One handle must plug a drive tray into its bay, back it out again and lie shut across the front. From its 2 mm pin, with x toward the free end and y rearward when shut, the bay's left wall is at x = -6.9, with an opening from y = 3.7 to 9.7, 9 mm high and 4 mm deep. The cage's front is at y = 0.7. The lugs at the pin are 9.5 mm apart, and bosses behind them, from y = 3, leave the heel 8.6 mm. Elsewhere 15.5 mm of height is free as far back as y = -0.9, and 13 mm behind that, between the bezel's walls. Open at 52°, the handle meets a post's side at x = 6.6. A latch's hook edge lies at x = 50.3, its holding face at y = 0.95. A 10.2 mm lens must show at x = 41.8, and air must pass at x = 6 to 32. A 3 mm coil spring sits on the hub. The hand gives 15 N, the connector resists with 45 N over 3 mm, and 300,000 handles a year are needed in V-0.

Stiffness and bearing wear in a thin arm call for PBT-GF30 V0, moulded with slides for the face and the waist.

The hook's face lies at y = 3.7 and reaches 3.3 mm past the wall. With the fingers at x = 50.6, the tray is pushed with 50.6 / 6.9 + 1 = 8.3 times the hand's force near shut. On opening, a nose at x = -8.2 presses on the cage front and backs the tray out 3.6 mm.

The waist is 8.3 mm high, which leaves notches 3.5 mm deep in the face for air, above and below. It is a channel up to 6 mm deep with 1.7 mm walls. The lens window is 11.6 mm wide, so that it clears the lens as the handle swings. Beside it the plate is thickened to 2.7 mm: 15 N at the tip gives about 40 MPa there. The catch's barb overlaps the latch by 0.9 mm, and chamfers on its ends guide it in. The heel is cored round a hub bored 2.1 mm.

The part in CadQuery (millimetres):

```python
"""Lever."""

import math
import cadquery as cq

HEIGHT = 15.5
DRAFT = 0.5
FRONT = -15.3
PIVOT = (-31, -11.5)
PIN_D = 2
PIN_PLAY = 0.1
FACE = FRONT - PIVOT[1]
LEVER_X, WAIST_X, WAIST_H, SHOULDER = (-8.2, 53.3), (6.3, 32.4), 8.3, 3.6
PLATE_T, RING_T, WAIST_T, WAIST_WALL, WINDOW_D = 1.3, 2.7, (6, 4.5), 1.7, 11.6
STEP_X, GROOVE_X, HUB_D = -5, 50.6, 4.6
NOSE_PROUD = 0.7
NOSE_BACK = [(LEVER_X[0], FACE + 0.3), (-5.5, FACE + 2.9)]  # a bevel: the nose's tip meets the front of the bay, and levers the tray out by 3.6
HEEL = [(-5.5, 3.7), (-10.2, 3.7), (-9.8, 4.6), (-6.6, 8.1), (-4.2, 9.5), (-1.45, 9.5), (2.2, 6.65)]  # cam hook, which picks the tray up 4 from home, and stop face
HEEL_POCKET = [(-4.1, -2.5), (-4.1, 5.1), (-7.5, 5.1), (-5.7, 7), (-3.8, 8.1), (-1.9, 8.1), (1.1, 5.7), (3.7, 0.4), (4.9, 0.4), (4.9, -2.5)]
CATCH_X, CATCH_T, CATCH_H, CATCH_END, BARB_Y, BARB = 48.7, 1.4, 12, 2.9, 1.2, 1.1
CATCH_LEAD = (2, 1.2)  # chamfers on the catch's ends steer it between the bezel's walls
COIL_SINK = 1.6  # the coil lies in the heel, on top of the hub
LENS_X = 10.8


def side(x):
    """Sketch plane (y, z) that faces +x."""
    return cq.Workplane("YZ", origin=(x, 0, 0))


def front(y):
    """Sketch plane (x, z) that faces the aisle."""
    return cq.Workplane("XZ", origin=(0, y, 0))


def outline(*points):
    """A closed polygon on the XY plane."""
    return cq.Wire.makePolygon([cq.Vector(*p) for p in points], close=True)


def drafted(profile, height):
    """A solid that rises (or sinks) from a wire on the XY plane and narrows by the draft."""
    inset = abs(height) * math.tan(math.radians(DRAFT))
    end = profile.offset2D(-inset, "intersection")[0].moved(cq.Location((0, 0, height)))
    return cq.Workplane(obj=cq.Solid.makeLoft([profile, end], True))


def lever_channel():
    """The two pockets that core the waist from behind."""
    length = (WAIST_X[1] - WAIST_X[0] - 1) / 2
    pockets = (
        cq.Sketch()
        .push([(sum(WAIST_X) / 2 + s * (length + 1) / 2, 0) for s in (-1, 1)])
        .rect(length, WAIST_H - 2 * WAIST_WALL)
        .reset()
        .vertices()
        .fillet(0.8)
        .reset()
    )
    return front(FACE + WAIST_T[0] + 0.5).placeSketch(pockets).extrude(WAIST_T[0] + 0.5 - WAIST_WALL, taper=DRAFT)


(x0, x1), (w0, w1), ahead = LEVER_X, WAIST_X, FACE - 1.5
top, waist, barb = HEIGHT / 2 - 0.1, WAIST_H / 2, CATCH_X + CATCH_T
upper = [(min(HEEL)[0] - 1, top), (w0 - SHOULDER, top), (w0, waist), (w1, waist), (w1 + SHOULDER, top), (x1, top)]

# front plate, thicker round the window
plate = drafted(
    outline((x0, ahead), (x1, ahead), (x1, FACE + RING_T), (w1 - 1, FACE + RING_T), (w1 - 1, FACE + PLATE_T), (x0 + 1.2, FACE + PLATE_T), NOSE_BACK[0]),
    HEIGHT / 2,
).mirror("XY", union=True)

# heel and waist
plan = outline((x0, ahead), *NOSE_BACK, *HEEL, (4.5, FACE + WAIST_T[0]),
               ((w0 + w1) / 2 + 2, FACE + WAIST_T[0]), (w1 + 1, FACE + WAIST_T[1]), (w1 + SHOULDER, FACE + RING_T - 0.2), (w1 + SHOULDER, ahead))
plan = plan.fillet2D(0.5, [v for v in plan.Vertices() if v.X < -5 and v.Y > -1])
heel = drafted(plan, waist).mirror("XY", union=True)

# catch, with its lead-in
catch = drafted(
    outline((CATCH_X, ahead), (barb, ahead), (barb, BARB_Y), (barb + BARB, BARB_Y), (barb + BARB, BARB_Y + 0.3), (barb + 0.1, CATCH_END), (CATCH_X, CATCH_END)),
    CATCH_H / 2,
).mirror("XY", union=True)
lead = (
    side(CATCH_X - 1)
    .polyline([(CATCH_END - CATCH_LEAD[0], CATCH_H / 2), (CATCH_END, CATCH_H / 2), (CATCH_END, CATCH_H / 2 - CATCH_LEAD[1])])
    .close()
    .extrude(CATCH_T + BARB + 2)
)
lever = plate.union(heel).union(catch).cut(lead).cut(lead.mirror("XY"))

lever = lever.intersect(
    front(FACE)
    .polyline(upper + [(x, -z) for x, z in upper[::-1]])
    .close()
    .moveTo(LENS_X - PIVOT[0], 0)
    .circle(WINDOW_D / 2)
    .extrude(-HEIGHT)
)
rim = lever.faces("<Y").val().outerWire().Edges()
lever = lever.newObject([e for e in rim if x0 + 1 < e.Center().x < x1 - 1]).chamfer(0.4)

# the nose stands proud of the face
lever = lever.union(
    cq.Workplane("XY")
    .polyline([(x0, FACE + 0.2), (x0, FACE - NOSE_PROUD), (x0 + 1, FACE - NOSE_PROUD), (STEP_X, FACE), (STEP_X, FACE + 0.5), (x0 + 1, FACE + 0.5)])
    .close()
    .extrude(top, both=True)
)

# groove at the tip
lever = lever.cut(
    cq.Workplane("XY")
    .polyline([(GROOVE_X - 1.2, FACE - 0.5), (GROOVE_X + 1.2, FACE - 0.5), (GROOVE_X + 0.3, FACE + 0.45), (GROOVE_X - 0.3, FACE + 0.45)])
    .close()
    .extrude(HEIGHT, both=True)
)
# the groove runs over both edges
lever = lever.cut(front(FACE).pushPoints([(GROOVE_X, -top), (GROOVE_X, top)]).rect(1.4, 1).extrude(-RING_T))
lever = lever.cut(lever_channel())

# cored round the hub from above and below
hub = HUB_D / 2
pocket = (
    cq.Workplane("XY")
    .polyline([(hub, HEEL_POCKET[-1][1]), *HEEL_POCKET[::-1], (-hub, HEEL_POCKET[0][1]), (-hub, 0)])
    .threePointArc((0, hub), (hub, 0))
    .close()
    .val()
)
pocket = pocket.fillet2D(0.4, [v for v in pocket.Vertices() if v.Y < -1 or v.X < -6])
upper_core = drafted(pocket, 0.8 - waist).translate((0, 0, waist))
lever = lever.cut(upper_core).cut(upper_core.mirror("XY"))

# the coil's seat
seat = outline((-hub - 0.5, FACE + PLATE_T), (hub + 0.5, FACE + PLATE_T), (hub + 0.5, hub + 0.1), (-hub - 0.5, hub + 0.1))
lever = lever.cut(drafted(seat, -COIL_SINK).translate((0, 0, waist)))

lever = lever.cut(cq.Workplane("XY").circle((PIN_D + PIN_PLAY) / 2).extrude(HEIGHT / 2, both=True))

result = lever
```
